A folding mast has a ram up its middle, so the tie between its uprights is in two halves, one on each side of the ram. A tilt cylinder pulls on plates beside the ram. Sizes are from the mast's middle and from the uprights' rear plane.

- The inner end meets a vertical plate whose face is 41 mm out. Two collars round the ram join this plate to the other half's, and carry the bending across.
- The outer end meets the upright's flat rear face, 306 to 346 mm out. A carriage passes 6 mm ahead of the plane.
- Folded, the mast rests on a rim 50 mm behind the plane, through a 10 mm thick pad on this part, 170 mm out.
- A sensor case on the rear needs M4 threads 78 and 136 mm out.
- At the inner end: 7.6 kN along the mast together with 2.1 kN fore and aft.
- 240 a year, outdoors.

The pad fills 10 of the 50 mm behind the uprights, so the tie is 40 mm deep. I use 40 x 60 x 4 tube in S355, with the 60 mm along the mast, where the larger force acts.

Both forces act 264 mm from the upright. With the collars, the bending is greatest at the inner end, where the tube is whole, and small at the mitre. Along the mast that gives 7.6 kN × 264 mm / 10,300 mm³ = 195 MPa. Fore and aft it gives 2.1 kN × 264 mm / 8,100 mm³ = 68 MPa. Together that is about 260 MPa, against a yield of 355.

The inner end is sawn square, to butt on the plate. The outer end has a 60 degree mitre, which carries the front face about 34 mm behind the upright's flange for welding. The three M4 holes, for the case and the pad, are drilled in the rear wall before welding, in a jig.

The part in build123d (millimetres):

```python
"""Half tie. It lies along z, outward from its inner end, which is 41 from the mast's middle.

x points forward, and y lies along the mast; the tube's axis is 20 behind the uprights' rear plane.
"""

import math
from build123d import *

TIE_TUBE, TIE_MITRE, TIE_HALF = (40, 60, 4), 60, 305
SPINE_T = 8
SPINE_Y = 33
PAD_Y = 170
CASE_Y = 107
CASE_EARS = 58


def tube_section(size):
    """A cold-formed tube: its outside corners have twice the wall as radius."""
    w, h, wall = size
    with BuildSketch() as section:
        RectangleRounded(w, h, 2 * wall)
        RectangleRounded(w - 2 * wall, h - 2 * wall, wall, mode=Mode.SUBTRACT)
    return section.sketch


def sawn_tube(size, length, start=0, end=0):
    """A tube along z; start and end are the mitres of its cuts."""
    with BuildPart() as tube:
        with BuildSketch(Plane.XY.offset(-size[0])):
            add(tube_section(size))
        extrude(amount=length + 2 * size[0])
        for z, mitre, keep in ((0, start, Keep.TOP), (length, end, Keep.BOTTOM)):
            split(bisect_by=Plane((0, 0, z), z_dir=(-math.tan(math.radians(mitre)), 0, 1)), keep=keep)
    return tube.part


HALF_TIE_Y = SPINE_Y + SPINE_T
HALF_TIE_HOLES = [Location((-TIE_TUBE[0] / 2, 0, y - HALF_TIE_Y), (0, -90, 0)) for y in (CASE_Y - CASE_EARS / 2, CASE_Y + CASE_EARS / 2, PAD_Y)]

with BuildPart() as tie:
    add(sawn_tube(TIE_TUBE, TIE_HALF - HALF_TIE_Y, end=TIE_MITRE))
    with Locations(*HALF_TIE_HOLES):
        Hole(2, 2 * TIE_TUBE[2])  # M4

result = tie.part
```
